- Supports the overhanging end of a grapple's coupler plate, where the hitch hook stands.
- Datum: the outer face of the frame's side plate, and the underside of the 20 mm top plate.
- The top plate overhangs that face by 302 mm. The hook pulls 160 mm out from it.
- Behind the side plate, 15 mm cross plates stand 185 to 200 mm either side of the centreline.
- Load: 21 kN for each support, jerks included, at the hook's distance.
- 240 a year, outdoors.

A triangular bracket suits a load that bends it most at the side plate. I laser cut it from 15 mm S355, the same thickness as the cross plates behind, so it can stand in line with them and the side plate isn't bent between the two.

It is 132 mm deep at the root: 21,000 × 160 / (15 × 132² / 6) = 77 MPa. It keeps that depth for 57 mm, then tapers to 20 mm at the tip, 230 mm out. That passes the hook's pull by 70 mm. The two free corners are rounded, 25 mm at the heel and 12 mm at the tip.

CAD program (FreeCAD, mm):

```python
"""Gusset, seen from the side, y up. The origin is midway between the frame's side plates, level with the top plate's upper face.
So the side plate's outer face is at x = -198, the top plate's underside at y = -20, and the tip points toward -x."""

import FreeCAD as App
import Part
from FreeCAD import Vector

PLATE = 15  # frame plates, pivot plates, lugs and stops
SIDE_X = 183  # inner faces of the side plates, and of the stops that meet them
TOP_T = 20
GUSSET_TIP, GUSSET_HEEL = (-428, -40), (-255, -152)

SIDE_OUT = SIDE_X + PLATE

corners = [(-SIDE_OUT, GUSSET_HEEL[1]), (-SIDE_OUT, -TOP_T), (GUSSET_TIP[0], -TOP_T), GUSSET_TIP, GUSSET_HEEL]
points = [Vector(x, y, 0) for x, y in corners]
face = Part.Face(Part.makePolygon(points + points[:1]))
thickness = PLATE

plate = face.extrude(Vector(0, 0, thickness))
for (x, y), radius in ((GUSSET_TIP, 12), (GUSSET_HEEL, 25)):
    middle = Vector(x, y, thickness / 2)
    plate = plate.makeFillet(radius, [e for e in plate.Edges if e.CenterOfMass.distanceToPoint(middle) < 0.01])

result = plate
Part.show(result)
```
